Each rotor of our 143 g toy quadcopter needs a guard on its outward side. Use the rotor axis as datum, with z from the floor and 0° pointing away from the craft.

The blades sweep a radius of 68.2 mm, between z = 79 and z = 87. The guard mounts on a round housing with a flat deck at z = 68 and an outside radius of 16.7 mm there, growing to 17 mm at z = 60. Within 13.4 mm of the axis a cage rises from the deck to z = 78; it is open beside the bosses, but has a 3 mm wide spoke at 0°. Two bosses lie under the deck at radius 14.3 mm, at ±34°, with pilots for 1.7 x 6 mm screws. The carton allows 95 mm from the axis and a height of 110 mm.

Worst case: the craft, with 10 g of payload, drifts into a wall at 1 m/s. That is 77 mJ on one guard, and the wall should stay off the blades. Owners will replace these themselves. Make 400,000 a year, as light as you can.

The guard must hold a wall off the blades, yet every gram counts four times. I mould it in ABS as a 96° arc on two struts, since only the outward side meets walls.

The rim is a 4.5 x 3 mm oval, 94 mm out, tilted so that it is highest at the middle, with a bumper there that reaches 94.4 mm. A wall must push it 25.8 mm to reach the blades. At an estimated 0.3 N/mm that absorbs 100 mJ. A 3 x 2.3 mm rim at 80 mm, on shorter struts, would give 12 mm and absorb 22 mJ, good for about 0.5 m/s: at 1 m/s the wall would reach the blades with 55 mJ left. Thicker struts would cost too much mass, but the carton leaves room for more travel. The larger guard weighs about 1.3 g more, which raises the need to 79 mJ, so the wall stops after 23 mm. It also makes the craft 28 mm longer and wider.

The struts run under the blades, 2.2 mm wide and 4 mm deep, because a push at the rim bends them vertically. They taper through the knee into the uprights. A thin brace ties them at 74.5 mm radius. By the time the wall stops, they have bowed up by an estimated 8 mm, of the 11 mm between them and the blades' tips, which pass at z = 83.

The foot sits on the deck with a skirt reaching 2.4 mm down the housing, which helps the screws when the rim is pressed down. A wall's push swings the skirt away from the housing, so the two screws carry that bending alone. At 25.8 mm the push is 7.7 N, 30 mm above the deck, and the screws hold it 2.3 mm from the eyes' inner edge: about 50 N each. Their threads in ABS should hold over 100 N.

The part in CadQuery (millimetres):

```python
"""Guard."""

import math
import cadquery as cq

POD_R = 17
DECK = 68
CLEARANCE = 1.9
WELL = 3.7
GUARD_R, GUARD_SPAN, GUARD_TOP, GUARD_TILT = 94, 48, 97.5, 12  # a wall must push the rim 25.8 to reach the blades
STRUT_ANGLE, EYE_R, EYE_D, EYE_T = 34, 14.3, 4.6, 2.3
STRUT_Z = DECK + EYE_T / 2
STRUT = [(EYE_R, STRUT_Z), (40, STRUT_Z), (74.5, 70.3), (87.9, 78)]
STRUT_BENDS, STRUT_TOP_R = (60, 10, 6, 1.1), 88.8
STRUT_SECTIONS = [(2.2, 4)] * 5 + [(2.5, 3.6), (2.8, 3)] + [(2.8, 1.9)] * 3  # width and depth at each end of its straights and bends
RIM_SECTION, BRACE_D, BUMPER, KNOB_D = (4.5, 3), 1.7, (5.2, 13), 5.2


def tan(degrees):
    return math.tan(math.radians(degrees))


def polar(r, degrees, z=0):
    return cq.Vector(r * math.cos(math.radians(degrees)), r * math.sin(math.radians(degrees)), z)


def bent(points, radii):
    """The edges of a line through points in space, with each corner rounded."""
    points, edges = [cq.Vector(*p) for p in points], []
    start = points[0]
    for a, corner, b, r in zip(points, points[1:], points[2:], radii):
        u, v = (corner - a).normalized(), (b - corner).normalized()
        cut = r * math.tan(u.getAngle(v) / 2)
        edges += [
            cq.Edge.makeLine(start, corner - u * cut),
            cq.Edge.makeTangentArc(corner - u * cut, u, corner + v * cut),
        ]
        start = corner + v * cut
    return [*edges, cq.Edge.makeLine(start, points[-1])]


RIM_R = GUARD_R - RIM_SECTION[0] / 2
RIM_PLANE = cq.Plane(
    origin=(0, 0, GUARD_TOP - RIM_R * tan(GUARD_TILT)),
    xDir=(1, 0, tan(GUARD_TILT)),
    normal=(-tan(GUARD_TILT), 0, 1),
)


def rim_point(degrees):
    flat = polar(RIM_R, degrees)
    return flat + RIM_PLANE.origin + cq.Vector(0, 0, flat.x * tan(GUARD_TILT))


def strut_line():
    """A guard's strut in its radial plane, from its eye up to the rim."""
    top = rim_point(STRUT_ANGLE).z
    return bent([(r, 0, z) for r, z in STRUT] + [(STRUT_TOP_R, 0, top - 0.35), (RIM_R, 0, top)], STRUT_BENDS)


rim = cq.Edge.makeThreePointArc(*(rim_point(a) for a in (-GUARD_SPAN, 0, GUARD_SPAN)))
brace = cq.Edge.makeThreePointArc(*(polar(STRUT[2][0], a, STRUT[2][1] + 0.15) for a in (-STRUT_ANGLE, 0, STRUT_ANGLE)))

# deepest where a push on the rim bends it most
one_strut = cq.Workplane()
for k, edge in enumerate(strut_line()):
    sections = [
        cq.Wire.makeEllipse(width / 2, depth / 2, edge.positionAt(at), edge.tangentAt(at), cq.Vector(0, 1, 0))
        for at, (width, depth) in enumerate(STRUT_SECTIONS[k:k + 2])
    ]
    one_strut = one_strut.union(cq.Workplane(obj=cq.Solid.sweep_multi(sections, edge)))
one_strut = one_strut.cut(cq.Workplane(origin=(0, 0, DECK - 3)).circle(POD_R + 0.2).extrude(3))
well_r, well_h = (WELL + 0.3) / 2, 4 - EYE_T
well = cq.Solid.makeCone(well_r, well_r + well_h * tan(10), well_h, cq.Vector(EYE_R, 0, DECK + EYE_T))
one_strut = one_strut.cut(cq.Workplane(obj=well))

rim_start = cq.Plane(
    origin=rim.positionAt(0),
    xDir=RIM_PLANE.zDir.cross(rim.tangentAt(0)),
    normal=rim.tangentAt(0),
)
guard = cq.Workplane(rim_start).ellipse(RIM_SECTION[0] / 2, RIM_SECTION[1] / 2).sweep(rim)

knobs = [rim.positionAt(at) - cq.Vector(0, 0, 0.2) for at in (0, 1)]
guard = guard.union(cq.Workplane().pushPoints(knobs).sphere(KNOB_D / 2))

# bumper
bumper_r, bumper_end, corner_r = BUMPER[0] / 2, BUMPER[1] / 2, BUMPER[0] / 2 - 0.1
bumper = (
    cq.Workplane("XY", origin=(RIM_R, 0, GUARD_TOP + 0.4))
    .moveTo(0, -bumper_end)
    .lineTo(bumper_r - corner_r, -bumper_end)
    .tangentArcPoint((corner_r, corner_r))
    .lineTo(bumper_r, bumper_end - corner_r)
    .tangentArcPoint((-corner_r, corner_r))
    .lineTo(0, bumper_end)
    .close()
    .revolve(360, (0, 0, 0), (0, 1, 0))
)
guard = guard.union(bumper)

for angle in (-STRUT_ANGLE, STRUT_ANGLE):
    guard = guard.union(one_strut.rotate((0, 0, 0), (0, 0, 1), angle))

brace_start = cq.Plane(origin=brace.positionAt(0), xDir=(0, 0, 1), normal=brace.tangentAt(0))
guard = guard.union(cq.Workplane(brace_start).circle(BRACE_D / 2).sweep(brace))

# foot, with a skirt that hugs the pod
foot = (
    cq.Workplane("XZ")
    .polyline([
        (EYE_R, DECK),
        (POD_R - 0.1, DECK),
        (POD_R, DECK - 2.4),
        (POD_R + 1, DECK - 2.4),
        (POD_R + 1.1, DECK + 0.3),
        (POD_R + 1.1, DECK + 1.6),
        (POD_R + 0.4, DECK + EYE_T),
        (EYE_R, DECK + EYE_T),
    ])
    .close()
    .revolve(2 * STRUT_ANGLE, (0, 0, 0), (0, 1, 0))
    .rotate((0, 0, 0), (0, 0, 1), -STRUT_ANGLE)
)
guard = guard.union(foot)

eyes = [polar(EYE_R, angle) for angle in (-STRUT_ANGLE, STRUT_ANGLE)]
guard = guard.union(cq.Workplane(origin=(0, 0, DECK)).pushPoints(eyes).circle(EYE_D / 2).extrude(EYE_T))
guard = guard.cut(cq.Workplane(origin=(0, 0, DECK)).pushPoints(eyes).circle(CLEARANCE / 2).extrude(EYE_T))

result = guard
```
